A toy robot's chest has four windows that glow blue, lit by two lamps inside. This part fills all four. 100,000 a year.

Datum: the robot's vertical centreline and the floor.
- The ABS chest wall is curved, 1.3 mm thick, and about 29 mm ahead of the centreline at its fullest.
- Two long openings, one each side: 4.6 to 29.2 mm out at height 155.4, and 9.3 to 30.5 mm out at about 163.6. A frame round each stands 0.6 mm proud.
- Two small openings: 14 to 26.4 mm out, heights 169.7 to 176.4.
- Two 3 mm lamps, 19.5 mm out at height 159.7, point forward. The front of each 3.8 mm flange is 19.5 mm ahead of the centreline.
- Two 4.2 mm bosses for a circuit board stand 11.3 mm out at height 167.5. The board's face is 16.5 mm ahead.
- A child must not be able to pull a window out.

Four loose panes would mean four small parts to align and bond. I join them on one curved carrier, bonded in from inside, which can't pass forwards through the openings.

The part is injection moulded in clear blue polystyrene, which carries the light and bonds to the ABS chest.

- The carrier follows the inside of the chest and is about 1.3 mm thick, 55 mm wide and 21 mm high.
- Each pane has 0.1 mm of play all round. It stands 0.3 mm proud of the chest's skin, so the long panes lie 0.3 mm below their frames, which shield them from scratches.
- Two sockets, 5.3 mm across at the mouth with a 3.1 mm bore, hold the lamps behind the long panes. They end 19.5 mm ahead of the centreline, where the lamp's flange seats, and so stay 3 mm clear of the board.
- Two 4.7 mm holes let the board's bosses through.

The part in build123d (millimetres):

```python
"""Chest lens."""

from bisect import bisect
from functools import cache
from itertools import accumulate
from math import atan2, cos, hypot, radians, sin, tan
from build123d import *

WALL = 1.3
DRAFT = 1.5  # degrees, on outer walls
CORE_DRAFT = 0.6  # degrees, on ribs, bosses and bores
FIT = 0.1  # play round a trim or lens
FRONT = 1
LEFT, RIGHT = 1, -1
SMALL_BOSS_D = 4.2
TORSO = [(80.4, 15.6, 17, 21, .9), (81.2, 17.7, 19, 23.2, .92), (83.5, 19.4, 20.6, 25, .97), (95, 23.2, 22.5, 26, 1), (108, 27.6, 23, 26, .96),
         (114, 29, 22.6, 26, .9), (122, 30, 24, 26.5, .88), (132, 31.5, 25.2, 27, .88), (141, 32.6, 26.2, 27.5, .9), (150, 34.2, 28, 27.8, .93),
         (158, 34.5, 29, 27.8, .95), (166, 34.4, 28, 27, .94), (174, 33.8, 24.8, 25, .9), (179.5, 32.5, 20, 21.5, .86), (182, 30.3, 16, 17.5, .84), (183, 27.5, 12.5, 14, .82)]
LONG_WINDOW = [(4.6, 155.4, .6), (29.2, 155.4, .8), (30.5, 163.5, .6), (9.3, 163.8, 2)]
SMALL_WINDOW = [(14, 169.7, .8), (26.4, 169.7, .8), (26.4, 176.4, .8), (14, 176.4, .8)]
LENS_CARRIER = [(-27, 153.8, 2), (27, 153.8, 2), (27.6, 175, 2), (-27.6, 175, 2)]
CHEST_LED, CHEST_LED_Y, LED_HOLE_D = (19.5, 159.7), -19.5, 3.1
BOARD_Z = 167.5
BOARD_HOLE_X = 11.3


def lean(depth, angle=DRAFT):
    return abs(depth) * tan(radians(angle))


AHEAD = Plane.XZ


def flipped(corners, side=-1):
    return [(side * u, *rest) for u, *rest in corners]


def outline(corners, inset=0):
    """A closed wire through corners (u, v) or (u, v, radius), moved inward by inset."""
    points = [Vector(c[0], c[1]) for c in corners]
    turn = 1 if sum(a.cross(b).Z for a, b in zip(points, points[1:] + points[:1])) > 0 else -1
    ends = []
    for k, point in enumerate(points):
        come, go = (point - points[k - 1]).normalized(), (points[(k + 1) % len(points)] - point).normalized()
        bend = atan2(come.cross(go).Z, come.dot(go))
        point += Vector(0, 0, turn).cross(come + go).normalized() * (inset / cos(bend / 2))
        radius = corners[k][2] if len(corners[k]) > 2 else 0
        if radius:
            radius = max(radius - inset * (1 if bend * turn > 0 else -1), 0.2)
            run = radius * tan(abs(bend) / 2)
            ends.append((point - come * run, point + (go - come).normalized() * radius * (1 / cos(bend / 2) - 1), point + go * run))
        else:
            ends.append((point,))
    edges = []
    for here, after in zip(ends, ends[1:] + ends[:1]):
        edges += [Edge.make_three_point_arc(*here)] if len(here) > 1 else []
        edges.append(Edge.make_line(here[-1], after[0]))
    return Wire(edges)


def tiers(plane, corners, *levels):
    """A block on the plane whose outline is set in at each (height, inset)."""
    return Solid.make_loft([plane.offset(height) * outline(corners, inset) for height, inset in levels], ruled=True)


def turned(plane, profile, at=(0, 0), inset=0):
    """The profile (radius, height) revolved about the plane's normal through at."""
    half = Plane(plane.from_local_coords(at), x_dir=plane.x_dir, z_dir=-plane.y_dir)
    return Solid.revolve(Face(half * outline(profile, inset)), 360, Axis(half.origin, plane.z_dir))


def post(plane, at, d, start, end, angle=0):
    """A round of diameter d at height start that narrows toward end by the draft angle, or widens if that is negative."""
    return turned(plane, [(0, start), (d / 2, start), (d / 2 - lean(end - start, angle), end), (0, end)], at)


def pilot(plane, at, d, mouth, end):
    """A drafted hole with a lead-in, of diameter d at 3 mm from its mouth."""
    way, r = 1 if end > mouth else -1, d / 2 + lean(3, CORE_DRAFT)
    return turned(plane, [(0, mouth), (r + .2, mouth), (r, mouth + way * .2), (r - lean(end - mouth, CORE_DRAFT), end), (0, end)], at)


def join(*shapes):
    add(list(shapes))


def cut(*shapes):
    add(list(shapes), mode=Mode.SUBTRACT)


def keep(shape):
    add(shape, mode=Mode.INTERSECT)


def arch(a, b, rise, fullness, slope=0):
    """Half a section from a to b. Fullness 0.55 is an ellipse and 1 nearly square; slope is the draft at its feet."""
    middle, half = (a + b) / 2, (b - a) / 2
    tuck = half.normalized() * (slope * fullness * rise.length)
    poles = [a, a + rise * fullness + tuck, middle - (half - tuck) * fullness + rise, middle + (half - tuck) * fullness + rise, b + rise * fullness - tuck, b]
    return Edge.make_bspline(poles, [0, 0, 0, 0, .5, .5, 1, 1, 1, 1], 3)


def evened(rows, count):
    """Rows at even steps, on curves that pass through the given ones and never overshoot them."""
    steps = [hypot(b[0] - a[0], max(abs(v - u) for u, v in zip(a[1:], b[1:]))) for a, b in zip(rows, rows[1:])]
    rates = [[(v - u) / h for u, v in zip(a, b)] for a, b, h in zip(rows, rows[1:], steps)]
    slopes = [rates[0], *([2 * p * q / (p + q) if p * q > 0 else 0 for p, q in zip(a, b)] for a, b in zip(rates, rates[1:])), rates[-1]]
    run, out = [0, *accumulate(steps)], []
    for i in range(count):
        s = i * run[-1] / (count - 1)
        k = min(bisect(run, s), len(steps)) - 1
        t, h = (s - run[k]) / steps[k], steps[k]
        out.append([(1 + 2 * t) * (1 - t) ** 2 * a + t * (1 - t) ** 2 * h * p + t * t * (3 - 2 * t) * b + t * t * (t - 1) * h * q for a, b, p, q in zip(rows[k], rows[k + 1], slopes[k], slopes[k + 1])])
    return out


def stations(rows, inward, inset, count, first, last):
    """Even rows from first to last on the surface that lies inset below the given one; inward is the sign of each size."""
    fine = evened(rows, 300)
    places = [row[0] for row in fine]

    def size(s, column):
        k = min(max(bisect(places, s), 1), len(fine) - 1)
        return fine[k - 1][column] + (fine[k][column] - fine[k - 1][column]) * (s - places[k - 1]) / (places[k] - places[k - 1])

    def moved(s, column, sign):
        tries = [sign * size(s + inset * sin(radians(a)), column) + inset * cos(radians(a)) for a in range(-85, 86, 5)]
        return sign * (max(tries) if inset > 0 else min(tries)) if sign else size(s, column)

    spots = [first + (row[0] - places[0]) * (last - first) / (places[-1] - places[0]) for row in evened(rows, count)]
    return [(s, *(moved(s, k + 1, sign) for k, sign in enumerate(inward))) for s in spots]


def half_body(rows, place, inset=0, count=22):
    """One side of a sculpted body, through rows (along, from, to, depth, fullness). It reaches a little past its seam, and its end faces are drafted."""
    sink, wires = 1 + inset / 2, []
    for k, (s, a, b, depth, fullness) in enumerate(stations(rows, (1, -1, -1, 0), inset, count, rows[0][0] + inset, rows[-1][0] - inset)):
        tilt = lean(1) * (1 - 2 * k / (count - 1))
        start, end = place(s - tilt * sink, a, -sink), place(s - tilt * sink, b, -sink)
        rise = place(s + tilt * depth, (a + b) / 2, depth) - (start + end) / 2
        wires.append(Wire([arch(start, end, rise, fullness, lean(1)), Edge.make_line(end, start)]))
    return Solid.make_loft(wires)


def both_sides(places):
    return [(side * x, z) for x, z in places for side in (LEFT, RIGHT)]


@cache
def torso_body(way, inset=0):
    rows = [(z, -half, half, front if way == FRONT else back, fullness) for z, half, front, back, fullness in TORSO]
    return half_body(rows, lambda z, x, depth: Vector(x, -way * depth, z), inset, 34)


def raised(shapes, body, height):
    """Pads that follow the front of the body and stand proud of it."""
    with BuildPart() as part:
        join(*shapes)
        keep(Pos(0, -height, 0) * body)
    return part.part


def pad(corners, inset=0):
    return tiers(AHEAD, corners, (12, inset - .2), (32, inset + .2))


def windows(inset=0):
    return [tiers(AHEAD, flipped(corners, side), (14, inset - .15), (31, inset + .15)) for corners in (LONG_WINDOW, SMALL_WINDOW) for side in (LEFT, RIGHT)]


skin, room = torso_body(FRONT), torso_body(FRONT, WALL)
with BuildPart() as part:
    add(raised([pad(LENS_CARRIER)], room, -.02))  # carrier
    join(raised(windows(FIT), skin, .3))
    cut(Pos(0, 1.3, 0) * room)
    for at in both_sides([CHEST_LED]):  # lamp sockets
        join(post(AHEAD, at, LED_HOLE_D + 2.2, -CHEST_LED_Y, 27, -CORE_DRAFT))
        cut(pilot(AHEAD, at, LED_HOLE_D, -CHEST_LED_Y, 25.6))
    cut(*(post(AHEAD, (side * BOARD_HOLE_X, BOARD_Z), SMALL_BOSS_D + .5, 20, 30) for side in (LEFT, RIGHT)))

result = part.part
```
